- 1,500 a year, for the first reduction of a robot's forearm drive.
- Meshes with a motor pinion of 17 teeth, module 1.25, at 100 mm centres. Its teeth span z = −1 to 18.
- Datum z = 0: the shoulder on the shaft that carries this wheel.
- Shaft seat: 30.04 diameter, z = 0 to 20, with a key 8 × 7 × 18. At z = 20 the inner ring of a bearing must be held off by this wheel.
- Room: a round pocket of 190 diameter, whose floor is at z = 20. On one side it is open to the hub of the forearm's wheel, 132 in diameter, which turns on an axis 160 mm from this one, past the whole width of this wheel.
- Torque: 184 N m rated, 398 N m peak, reversing in every cycle.
- Play reaches the tool, so at most 0.02 mm may come off the teeth.
- Oil bath.

Centres of 100 mm at module 1.25 make 160 teeth in the pair, so this wheel has 143. Its tip diameter is 181.25, which leaves 4.4 mm to the pocket wall and 3.4 mm to the hub of the forearm's wheel.

The rim is 16 mm wide and lies inside the pinion's span. A 42 mm hub carries on to 20 mm: it holds the bearing ring in place and keeps the teeth 4 mm off the pocket floor.

Peak tooth force is 398 / 0.0894 = 4.5 kN. The wheel is 16MnCr5, hobbed and case-hardened, with bore and flanks ground true to each other because of the play limit. The web is left solid.

Reversing torque would work a loose key, so the 30 mm bore is pressed on with 0.04 mm of interference. That grips with roughly 370 N m at a friction of 0.12, twice the rated torque. The broached keyway backs it up at peaks.

The part in CadQuery (millimetres):

```python
"""First wheel."""

import math
import cadquery as cq

EDGE = 0.5  # chamfer on turned corners
FINE_BACKLASH = 0.02  # off the teeth of each gear in this forearm drive
MODULE, TEETH, WIDTH = 1.25, 143, 16
HUB_D, BORE_D, HEIGHT = 42, 30, 20
FIRST_KEY = (8, 7, 18)


def polar(radius, angle, centre=(0, 0)):
    return (centre[0] + radius * math.cos(math.radians(angle)), centre[1] + radius * math.sin(math.radians(angle)))


def tip_d(module, teeth):
    return module * (teeth + 2)


def tooth_gaps(m, teeth, width, backlash):
    """The gaps that a 20 degree rack rolls out, the first on +x."""
    pitch_r, slope = m * teeth / 2, math.tan(math.radians(20))

    def flank(depth):
        return math.pi * m / 4 + backlash / 2 - depth * slope

    rack = [(depth, flank(depth)) for depth in (m * k / 20 for k in range(-24, 23))]
    rack += [polar(0.2 * m, a, (1.05 * m, flank(1.05 * m) - 0.2 * m / math.cos(math.radians(20)))) for a in range(0, 71, 10)]

    def side(r):
        reach = [(pitch_r - depth, w, math.sqrt(max(r * r - (pitch_r - depth) ** 2, 0))) for depth, w in rack if pitch_r - depth <= r + 1e-9]
        return r, math.degrees(max(math.atan2(s * way, h) - (s * way - w) / pitch_r for h, w, s in reach for way in (1, -1)))

    half = [side(pitch_r + m * k) for k in (-1.25, -1.2, -1.05, -0.8, -0.4, 0.1, 0.6, 1.1)]
    pitch, edges = 360 / teeth, []
    for k in range(teeth):
        right, left, following = (
            [cq.Vector(*polar(r, n * pitch + way * a)) for r, a in half] for n, way in ((k, -1), (k, 1), (k + 1, -1))
        )
        edges += [
            cq.Edge.makeSpline(right[::-1]),
            cq.Edge.makeLine(right[0], left[0]),
            cq.Edge.makeSpline(left),
            cq.Edge.makeLine(left[-1], following[-1]),
        ]
    rim = cq.Wire.makeCircle(pitch_r + 2 * m, cq.Vector(0, 0, 0), cq.Vector(0, 0, 1))
    return cq.Solid.extrudeLinear(rim, [cq.Wire.assembleEdges(edges)], cq.Vector(0, 0, width))


def keyway_reach(d, key):
    return d / 2 + key[1] * 0.4 + 0.3


tip_r, hub_r, bore_r = tip_d(MODULE, TEETH) / 2, HUB_D / 2, BORE_D / 2

# Radius and z along turned steps, with every standing corner chamfered
blank = (
    cq.Workplane("XZ")
    .polyline([
        (bore_r + EDGE, 0),
        (tip_r - EDGE, 0),
        (tip_r, EDGE),
        (tip_r, WIDTH - EDGE),
        (tip_r - EDGE, WIDTH),
        (hub_r, WIDTH),
        (hub_r, HEIGHT - EDGE),
        (hub_r - EDGE, HEIGHT),
        (bore_r + EDGE, HEIGHT),
        (bore_r, HEIGHT - EDGE),
        (bore_r, EDGE),
    ])
    .close()
    .revolve(360, (0, 0), (0, 1))
)

gaps = cq.Workplane(obj=tooth_gaps(MODULE, TEETH, WIDTH, FINE_BACKLASH))
keyway = cq.Workplane("XY").box(keyway_reach(BORE_D, FIRST_KEY), FIRST_KEY[0], HEIGHT, centered=(False, True, False))

result = blank.cut(gaps, clean=False).cut(keyway)
```
